The cap closes the top of a miniature outrunner's rotor and passes torque from the magnet ring to the shaft. Datum: the motor's mounting face, heights upward.
- Magnet ring: steel, bore 12.2 mm, wall 0.5 mm, from 2.4 to 5.6; held by the cap alone.
- Twelve magnets inside it, each 1.95 mm wide and 0.9 mm thick, evenly spaced, tops at 4.9. They are glued in one by one and pull at each other while the glue sets.
- Shaft: collar of 2.017 mm from 6.1 to 7.4 above a 2.3 mm shoulder.
- A 4.5 mm propeller hub stands on the cap at 7.4.
- The fixed core and coils, 10 mm across, reach up to 5.5 and need cooling air.
- 3.6 mN·m peak torque; 104,400 rpm on a full cell if the propeller is off.
- 8,000 a year, as light as possible.

Low mass and high speed point to 7075-T6 aluminium, turned from bar. The recess, ring spigot and shaft seat are cut in one chucking, so ring and shaft run true to each other.

The spigot is 12.24 mm, a 0.04 mm press in the ring, under a rim that sets the ring's height. Its lower edge has twelve milled notches, 2.0 mm wide. Each takes the top of one magnet, so the cap itself spaces them and no gluing jig is needed.

Above the coils the ceiling is at 6.1, leaving 0.6 mm. Most of it is milled away: three pairs of spokes remain, each spoke 0.65 mm wide, with a 1.6 mm slot in each pair and a wide window between pairs. Air passes through both. The spokes deepen from 0.76 mm at the rim's inner edge to 1.3 mm at the middle, where a 4.6 mm flat seats the propeller. The collar bore is 2.0 mm, so the shaft is 0.017 mm tight. The finish is anodised.

The model, in build123d:

```python
"""Bell cap."""

import functools
from build123d import *

HANGING = (Align.CENTER, Align.CENTER, Align.MAX)
BELL_D = 13.2
RING_BORE = 12.2
RING_TOP = 5.6
POLES = 12
SPIGOT_Z, CAP_BORE, CAP_RIM, CAP_CEILING, CAP_EDGE, CAP_TOP, CAP_FLAT = 4.9, 11.2, 6.0, 6.1, 6.7, 7.4, 4.6
COMB_Z, COMB_SLOT, RING_PRESS = 4.3, 2.0, 0.04  # the ring is pressed on the cap's spigot, whose twelve teeth space the magnets
SPOKE_W, SPOKE_SLOT, SLOT_START, WINDOW_R = 0.65, 1.6, 3.2, 3.0
COLLAR_D = 2.0
LEAD_IN, LEAD_STEP = 0.3, 0.1  # length of a lead-in, and its depth on a thin wall


def turned(profile):
    """A sketch on XZ from the corners (radius, height) of a turned outline."""
    with BuildSketch(Plane.XZ) as sketch:
        Polygon(*profile, align=None)
    return sketch.sketch


@functools.cache
def make_bell_cap():
    spigot = (RING_BORE + RING_PRESS) / 2
    outline = turned([
        (COLLAR_D / 2, CAP_CEILING), (CAP_BORE / 2, CAP_CEILING), (CAP_BORE / 2, COMB_Z), (spigot - LEAD_STEP, COMB_Z), (spigot, COMB_Z + LEAD_IN), (spigot, RING_TOP),
        (BELL_D / 2, RING_TOP), (BELL_D / 2, CAP_EDGE), (CAP_FLAT / 2, CAP_TOP), (COLLAR_D / 2, CAP_TOP)])
    with BuildPart() as part:
        revolve(outline, Axis.Z)
        # Three pairs of spokes: a slot in each pair, a window between pairs
        with BuildSketch(Plane.XY.offset(CAP_RIM)) as cuts:
            Circle(BELL_D)
            with PolarLocations(BELL_D / 2 + 1, 3):
                Rectangle(BELL_D + 2, SPOKE_SLOT + 2 * SPOKE_W, mode=Mode.SUBTRACT)
            fillet([v for v in cuts.vertices() if v.center().length < BELL_D / 4], WINDOW_R)
            with PolarLocations(SLOT_START + BELL_D / 4, 3):
                SlotCenterToCenter(BELL_D / 2, SPOKE_SLOT)
        extrude(amount=2, mode=Mode.SUBTRACT)
        # A notch in the spigot for each magnet
        with Locations((0, 0, SPIGOT_Z)), PolarLocations(RING_BORE / 2, POLES):
            Box(2, COMB_SLOT, 1, align=HANGING, mode=Mode.SUBTRACT)
    return part.part


result = make_bell_cap()
```
